Two of these plates are the long walls of a small tracked robot's hull and carry its wheels. One shape must serve both sides. Datum: plate centre; x along, y up.

- Outer face: bearing carriers, 46 mm spigot and 69 mm flange, at (±143, 0), six M4 on a 60 mm circle; a side box, M4 at (±43, ±39).
- Cable way 20 mm at (0, 32).
- Inner face: motor spacers, 8 mm spigots 1.7 mm long, M4, at (113, 50), (82, −2), (55, 50). They set gear centres. Lead clips, M3, at (±43, −7).
- Floor and deck meet it at y ±58, M3 at x 0, ±80, ±165; end panels at x ±185, M3 at y −35 and 43.
- Two 3 mm floor dowels at x ±120, their distance up to 0.5 mm off, align both plates.
- A 15 mm shaft with 0.03 mm of play runs through the hubs of each two opposite wheels; the plates must keep these in line.
- Load: 220 N upward at a wheel, 96 mm outboard.
- Wet floors; 80 a year.

The plate has to hold bearings and gear centres true and take screws in its edges. I use 6 mm 6061-T6: an M3 thread in the edge then has 1.5 mm of metal either side.

The blank is laser-cut. Carrier bores and spacer seats are milled in one set-up, because their distances set the gear mesh. The lower edge is milled in it too: it stands on the floor and sets the axles' height, and the 0.1 mm or so of a laser cut would bind the shafts.

The wheel load tips a carrier with 220 N × 96 mm = 21 N m, about 200 N on the most loaded M4, which a thread in 6 mm of plate holds easily. So the plate can lose weight elsewhere. Six pockets, 4 mm deep from the inner face, leave a 2 mm skin and save about 140 g. They stay at least 39 mm from each axle, outside the carrier flange's 34.5 mm radius, and leave full thickness at every screw.

Each dowel gets a slot along the edge, 3 mm wide, 4 mm long and 6 mm deep, which takes up the 0.5 mm and still holds the plate across the hull. A round hole for one of them would not keep the wheels in line: the second plate is the first turned half round, so its round hole would be at the other end of the hull, and opposite axles could stand 0.5 mm apart where the shaft has 0.03 mm. Along the hull the plates are therefore lined up on the shafts before the floor screws are tightened, which then hold them there. The plate is anodised against the wet, with its fits masked.

CAD program (CadQuery, mm):

```python
"""Side plate. The origin is the middle of its outer face; z points into the hull."""

import math
import cadquery as cq

WHEELBASE = 286
AXLE_X = WHEELBASE / 2
PLATE_T = 6
PLATE_X = 185
PLATE_HALF = 58
EDGE_XS = (-165, -80, 0, 80, 165)
EDGE_THREAD = 8
PLATE_DOWEL = (3, 8)
PLATE_DOWEL_X = 120
NOSE_SCREW_ZS = (-35, 43)
PORT_D = 20
PORT_Z = 32
PLATE_POCKETS = [(-35, -45, 35, 16), (-35, 20, -15, 50), (15, 20, 35, 50), (-104, -45, -52, 45), (52, -45, 104, -12), (52, 9, 104, 40)]
POCKET_R, POCKET_DEPTH = 6, 4
LEAD_CLIP_AT = (43, -7)
SPIGOT_D = 46
CARRIER_PCD = 60
SPACERS = [(-30, 50), (-61, -2), (-88, 50)]  # from the axle
SPACER_SPIGOT = (8, 2)
SIDE_BOX_SCREWS = (43, 39)
PITCH = {2: 0.4, 2.5: 0.45, 3: 0.5, 4: 0.7, 5: 0.8, 8: 1.25}
DOWEL_SLOT, SLOT_DEPTH = 1, 6  # between the centres of a slot's ends; depth of a blind one


def polar(r, angle):
    return r * math.cos(math.radians(angle)), r * math.sin(math.radians(angle))


def circle_of(count, pcd):
    return [polar(pcd / 2, k * 360 / count) for k in range(count)]


def four(x, y):
    return [(a * x, b * y) for a in (-1, 1) for b in (-1, 1)]


def tapped(body, places, d, depth):
    """A blind thread; the drill goes three pitches deeper."""
    for point, out in places:
        face = cq.Plane(origin=point, normal=out)
        thread = cq.Workplane(face).circle(d / 2).extrude(-depth)
        drill = cq.Workplane(face).circle((d - PITCH[d]) / 2).extrude(-(depth + 3 * PITCH[d]))
        body = body.cut(thread).cut(drill)
    return body


CARRIER_HOLES = circle_of(6, CARRIER_PCD)
PLATE_TAPS = [(s * AXLE_X + x, y) for s in (-1, 1) for x, y in CARRIER_HOLES] + four(*SIDE_BOX_SCREWS)
PLATE_SPACERS, PLATE_CLIPS = [(AXLE_X + x, y) for x, y in SPACERS], [(s * LEAD_CLIP_AT[0], LEAD_CLIP_AT[1]) for s in (1, -1)]
PLATE_EDGE_HOLES = [((x, s * PLATE_HALF, PLATE_T / 2), (0, s, 0)) for x in EDGE_XS for s in (-1, 1)] + [((s * PLATE_X, y, PLATE_T / 2), (s, 0, 0)) for y in NOSE_SCREW_ZS for s in (-1, 1)]
PLATE_PIN_HOLES = [(s * PLATE_DOWEL_X, 0) for s in (-1, 1)]  # along the bottom edge

plate = (
    cq.Workplane("XY")
    .rect(2 * PLATE_X, 2 * PLATE_HALF)
    .extrude(PLATE_T)
    .faces(">Z")
    .workplane(origin=(0, 0, 0))
    .tag("inner")
    .pushPoints([(0, PORT_Z)])
    .hole(PORT_D)
    .workplaneFromTagged("inner")
    .pushPoints([(-AXLE_X, 0), (AXLE_X, 0)])
    .hole(SPIGOT_D)
    .workplaneFromTagged("inner")
    .pushPoints(PLATE_TAPS)
    .hole(4)
    .workplaneFromTagged("inner")
    .pushPoints(PLATE_SPACERS)
    .cboreHole(4, *SPACER_SPIGOT)
    .workplaneFromTagged("inner")
    .pushPoints(PLATE_CLIPS)
    .hole(3)
)

for x0, y0, x1, y1 in PLATE_POCKETS:
    pocket = (
        cq.Workplane("XY", origin=((x0 + x1) / 2, (y0 + y1) / 2, PLATE_T - POCKET_DEPTH))
        .rect(x1 - x0, y1 - y0)
        .extrude(POCKET_DEPTH)
        .edges("|Z")
        .fillet(POCKET_R)
    )
    plate = plate.cut(pocket)

plate = tapped(plate, PLATE_EDGE_HOLES, 3, EDGE_THREAD + 1)

# both are slots: the shafts line the plates up along the hull
dowel_slots = (
    cq.Workplane("XZ", origin=(0, -PLATE_HALF, PLATE_T / 2))
    .pushPoints(PLATE_PIN_HOLES)
    .slot2D(DOWEL_SLOT + PLATE_DOWEL[0], PLATE_DOWEL[0])
    .extrude(-SLOT_DEPTH)
)

result = plate.cut(dowel_slots)
```
